A lithium pack of 56 x 70 x 38 mm and 0.29 kg rides flat on the aluminium chassis plate of a small robot, its 56 mm side along the direction of travel. It needs a holder that stops it sliding when the robot brakes from 1 m/s in 0.1 m, yet lets it lift straight out. Taking the pack's centre as datum, the plate has two M3 clinch nuts 36 mm ahead and 22 mm to either side, a 20 mm wide strap comes up through it 36.5 mm to either side, and the body's rear wall stands 32 mm behind; one holder a year.

Braking from 1 m/s in 0.1 m is 5 m/s², so the pack pushes with only 0.29 x 5 = 1.5 N. A light PLA print is ample for that, and the strap holds the pack down.

The tray is an open box with 2.4 mm walls, 18 mm high: enough to catch the pack below its middle while leaving the upper half free to grip. It has 0.4 mm play on each side and a chamfered rim, so the pack drops in easily. A 1.6 mm floor keeps the cells' wrapping off the metal plate.

Both screw ears are at the front, since only 1.2 mm remains between the tray and the rear wall. They are 4 mm thick and reached from above. Each side wall has a 24 mm gap where the strap rises against the pack. Printed on its floor with the walls upright, it needs no supports.

CAD program (FreeCAD, mm):

```python
"""Battery tray."""

import FreeCAD as App
import Part
from FreeCAD import Vector

LEAD_IN = 0.6
M3_CLEAR = 3.4
BATTERY = (56, 70, 38)
BATTERY_X = -77
STRAP_W = 20
TRAY_FLOOR, TRAY_WALL, TRAY_H, TRAY_PLAY, TRAY_EAR_T, TRAY_EAR_D = 1.6, 2.4, 18, 0.4, 4, 10
TRAY = tuple(size + 2 * (TRAY_PLAY + TRAY_WALL) for size in BATTERY[:2])
TRAY_SCREWS = [(-41, s * 22) for s in (1, -1)]
SIDES = (1, -1)


def rounded_box(length, width, height, radius, z=0):
    """A box centred on the z axis, standing at height z, with rounded upright edges."""
    box = Part.makeBox(length, width, height, Vector(-length / 2, -width / 2, z))
    upright = [e for e in box.Edges if abs(e.CenterOfMass.z - z - height / 2) < 1e-4]
    return box.makeFillet(radius, upright)


def make_ear(x, y):
    """A screw ear with its round end about (x, y), reaching back through the wall."""
    r = TRAY_EAR_D / 2
    back = x - TRAY_EAR_D
    low, high = Vector(x, y - r, 0), Vector(x, y + r, 0)
    end = Part.Arc(low, Vector(x + r, y, 0), high).toShape()
    sides = Part.makePolygon([high, Vector(back, y + r, 0), Vector(back, y - r, 0), low])
    profile = Part.Wire([end] + sides.Edges)
    return Part.Face(profile).extrude(Vector(0, 0, TRAY_EAR_T))


ears = [(x - BATTERY_X, y) for x, y in TRAY_SCREWS]
tray = rounded_box(TRAY[0], TRAY[1], TRAY_H, TRAY_WALL + 1)
tray = tray.multiFuse([make_ear(x, y) for x, y in ears]).removeSplitter()

inner = [size - 2 * TRAY_WALL for size in TRAY]
tray = tray.cut(rounded_box(inner[0], inner[1], TRAY_H, 1, TRAY_FLOOR)).removeSplitter()

# lead-in round the mouth of the pocket
mouth = [
    e
    for e in tray.Edges
    if abs(e.CenterOfMass.z - TRAY_H) < 1e-4
    and abs(e.CenterOfMass.x) < inner[0] / 2 + 0.01
    and abs(e.CenterOfMass.y) < inner[1] / 2 + 0.01
]
tray = tray.makeChamfer(LEAD_IN, mouth)

for s in SIDES:  # ways for the strap
    y = s * (BATTERY[1] + STRAP_W) / 2
    corner = Vector(-(STRAP_W + 4) / 2, y - STRAP_W / 2, 0)
    tray = tray.cut(Part.makeBox(STRAP_W + 4, STRAP_W, TRAY_H, corner))
for x, y in ears:
    tray = tray.cut(Part.makeCylinder(M3_CLEAR / 2, TRAY_EAR_T, Vector(x, y, 0)))

result = tray.removeSplitter()
Part.show(result)
```
